- A shelf that carries a rack drive behind a moving upright plate.
- Datum: the plate's rear face, on its centre line, level with the tops of the drive's brackets. x across, y to the rear, z up.
- Plate: four M8 countersunk screws at x = ±45 and ±115, z = 7.5, reaching 20 mm in.
- Brackets below: M6 threads at x = ±49 and ±81, y = 98 and 196.
- The drive's 70 mm square body stands up through the shelf at y = 148. It must slide in from the rear.
- A chain bracket takes M6 at x = -95, y = 228 and 264. Three earth wires need M6 screws.
- A rear cover at y = 280 takes M4 at x = ±100, z = 7.5. Side covers stand at x = ±140.
- Peak thrust: 1,800 N along x where the drive's teeth meet the rack, at y = 128, 109 mm below the shelf.
- Springs in the drive press its teeth into the rack, which pushes back at the same place with 705 N to the rear, at all times.
- 20 a year.

The shelf rides on the moving carriage, so it is aluminium: a 15 mm plate, laser-cut, milled square on its front edge, then drilled and tapped in a jig. Left as cut, that edge could be 0.1 mm out of square, which would shift the drive's teeth by 0.7 mm. The thickness leaves 3.5 mm above and below the M8 threads in its front edge.

It is 270 mm wide, 5 mm clear of each side cover, and 280 mm deep, so its rear edge also takes the cover's two M4 screws.

A notch 76 mm wide, open to the rear, lets the drive slide in complete, with 3 mm at each side of its body. The notch ends 8 mm in front of the body. Beside it, two arms 97 mm wide carry the brackets on eight screws.

The thrust twists the front joint with 1,800 x 0.128 = 230 N m. Over the four M8 screws that is about 0.9 kN of pull at the outer ones. Acting 109 mm below the shelf, it also loads them crosswise with some 0.9 kN. The springs' 705 N pries the shelf up about the top of its front edge, 124 mm above the teeth: 705 x 0.124 = 87 N m. The screws sit only 7.5 mm below that edge, so each takes 87 / 0.0075 / 4 = 2.9 kN more, and the outer ones some 3.8 kN in all. Tightened to 20 N m, they clamp with about 12 kN each, three times that. Their threads are 23 mm deep for 20 mm of screw.

The model, in CadQuery:

```python
"""Carriage deck. Carries the rack drive. The brief's datum lies at y = -53, z = 180 here"""

import cadquery as cq

DEEP_PROFILE = 180
GRID = 45
PRELOAD_Y = 65
BRACKET_X = (37, 151)
BRACKET_EAR = 16
BRACKET_SCREWS = 32
DECK_Z = 45
DECK_NOTCH = (52, 38)
CARRIAGE_EARTHS = [(108, 150), (-20, 5), (20, 5)]
PLATE_Y = (-68, -53)
Y_DRIVE_Z = DEEP_PROFILE / 2 + GRID
Y_DECK_T, Y_DECK_X, Y_DECK_REAR, Y_DECK_SCREWS = 15, 135, 227, (-115, -45, 45, 115)
TOOL_HOOD_REAR_SCREWS = (-100, 100)
Y_CHAIN_Y = 193
CHAIN_SEAT_FEET = [(-95, Y_CHAIN_Y + y) for y in (-18, 18)]
COARSE = {3: 0.5, 4: 0.7, 5: 0.8, 6: 1, 8: 1.25, 10: 1.5, 12: 1.75, 16: 2}
CLEARANCE = {3: 3.4, 4: 4.5, 5: 5.5, 6: 6.6, 8: 9, 10: 11, 12: 14, 16: 18}


def pair(size):
    return -size / 2, size / 2


def blind_thread(body, plane, points, m, depth):
    """A tapped hole, with the core drilled three pitches deeper."""
    core = round(m - COARSE[m] + 0.01, 1)
    return (
        body.copyWorkplane(cq.Workplane(plane))
        .pushPoints(points)
        .hole(m, depth)
        .pushPoints(points)
        .hole(core, depth + 3 * COARSE[m])
    )


def mirrored(half):
    """A whole outline from its right half."""
    return [*half, *((-u, v) for u, v in reversed(half))]


BRACKET_HOLES = [(x, y) for x in (BRACKET_X[0] + BRACKET_EAR / 2, BRACKET_X[1] - BRACKET_EAR / 2) for y in pair(BRACKET_SCREWS)]
DRIVE_HOLES = [(x, y + side * PRELOAD_Y) for x, y in BRACKET_HOLES for side in (-1, 1)]
Y_DECK_Z = (Y_DRIVE_Z + DECK_Z, Y_DRIVE_Z + DECK_Z + Y_DECK_T)
Y_DECK_MIDDLE = sum(Y_DECK_Z) / 2

front, (depth, half) = PLATE_Y[1], DECK_NOTCH
deck = (
    cq.Workplane("XY", origin=(0, 0, Y_DECK_Z[0]))
    .polyline(mirrored([(Y_DECK_X, front), (Y_DECK_X, Y_DECK_REAR), (half, Y_DECK_REAR), (half, depth)]))
    .close()
    .extrude(Y_DECK_T)
    .edges("|Z and (not <Y)")
    .fillet(4)
)
deck = (
    deck.copyWorkplane(cq.Workplane("XY", origin=(0, 0, Y_DECK_Z[1])))
    .pushPoints([(y, x) for x, y in DRIVE_HOLES])
    .hole(CLEARANCE[6])
    .pushPoints([*CHAIN_SEAT_FEET, *CARRIAGE_EARTHS])
    .hole(6)
)

front_face = cq.Plane(origin=(0, front, Y_DECK_MIDDLE), xDir=(1, 0, 0), normal=(0, -1, 0))
rear_face = cq.Plane(origin=(0, Y_DECK_REAR, Y_DECK_MIDDLE), xDir=(1, 0, 0), normal=(0, 1, 0))
deck = blind_thread(deck, front_face, [(x, 0) for x in Y_DECK_SCREWS], 8, 23)
deck = blind_thread(deck, rear_face, [(x, 0) for x in TOOL_HOOD_REAR_SCREWS], 4, 8)

result = deck
```
